This toothed ring drives the rubber belt of a small tracked robot by its single row of lugs, which come every 78 mm along cords 5 mm outside the running face; a lug is 25 mm high, 34 mm long at its root, has flanks at 27 degrees and a 6 mm tip radius, and tapers in width from 53 to 34 mm. The ring sits over a steel hub of 108 mm diameter, between two steel discs of 238 mm that are 55 mm apart, turn with the hub and carry the belt's running face. At most it passes 100 N m either way, in mud and grit; 200 are needed a year, and there is no money for a mould.

With ten teeth the cords' circle is 780 mm round, 248 mm across, which puts the belt's face exactly on the 238 mm discs.

The ring is HDPE of ultra-high molecular weight, which slides on rubber without grinding it. It is turned to 55 mm width, drilled, then screwed down by those holes while its gaps are milled.

- Each gap is the lug's outline with 3 mm of play all round, so grit and a slightly stretched belt still fit.
- The tips end at 228 mm, 5 mm below the running face, so the discs and not the teeth carry the belt. Their edges are rounded to 4 mm.
- The bore has 0.4 mm of play on the hub. Torque leaves through ten M5 screws, one through each tooth at 99 mm radius: 100 / 0.099 / 10 = 101 N each.

A tooth pushes square to its flank, on a line about 98 mm from the axis. One tooth taking the whole torque bears 100 / 0.098 = 1020 N, and over about 40 × 15 mm sees 1.7 MPa.

The part in build123d (millimetres):

```python
"""Sprocket."""

import math
from functools import cache
from build123d import *

def polar(origin, length, angle):
    """The point of a side view that lies so far from origin, at that angle above +x."""
    return origin[0] + length * math.cos(math.radians(angle)), origin[1] + length * math.sin(math.radians(angle))


CLEAR = {3: 3.2, 4: 4.5, 5: 5.5, 6: 6.6, 8: 9}
LUG_H = 25
LUG_BASE = 34
LUG_TIP_R = 6
LUG_FLANK = 27
TEETH, SPROCKET_D, TOOTH_TIP_D, SPROCKET_GAP = 10, 238, 228, 55
TOOTH_R = 99
TOOTH_THREAD = 5
LUG_PLAY, TOOTH_EDGE, SPROCKET_PLAY = 3, 4, 0.4
SPOOL_D = 108
TOOTH_SPOTS = [polar((0, 0), TOOTH_R, 360 / TEETH * k) for k in range(TEETH)]


@cache
def make_sprocket():
    """The toothed ring between the discs, in black UHMW-PE. Each gap is a lug's outline with play all round."""
    with BuildSketch() as gap:
        with BuildLine():
            root = CenterArc((SPROCKET_D / 2 - LUG_H + LUG_TIP_R, 0), LUG_TIP_R + LUG_PLAY, 90 + LUG_FLANK, 180 - 2 * LUG_FLANK)
            Polyline(root @ 1, root @ 1 + (root % 1) * LUG_BASE, root @ 0 - (root % 0) * LUG_BASE, root @ 0)
        make_face()
    with BuildPart() as sprocket:
        with BuildSketch() as face:
            Circle(TOOTH_TIP_D / 2)
            with PolarLocations(0, TEETH, 180 / TEETH):
                add(gap.sketch, mode=Mode.SUBTRACT)
            fillet(face.vertices().sort_by_distance((0, 0))[-2 * TEETH:], TOOTH_EDGE)
            Circle((SPOOL_D + SPROCKET_PLAY) / 2, mode=Mode.SUBTRACT)
        extrude(amount=SPROCKET_GAP)
        with Locations(*TOOTH_SPOTS):
            Hole(CLEAR[TOOTH_THREAD] / 2)
    return sprocket.part


result = make_sprocket()
```
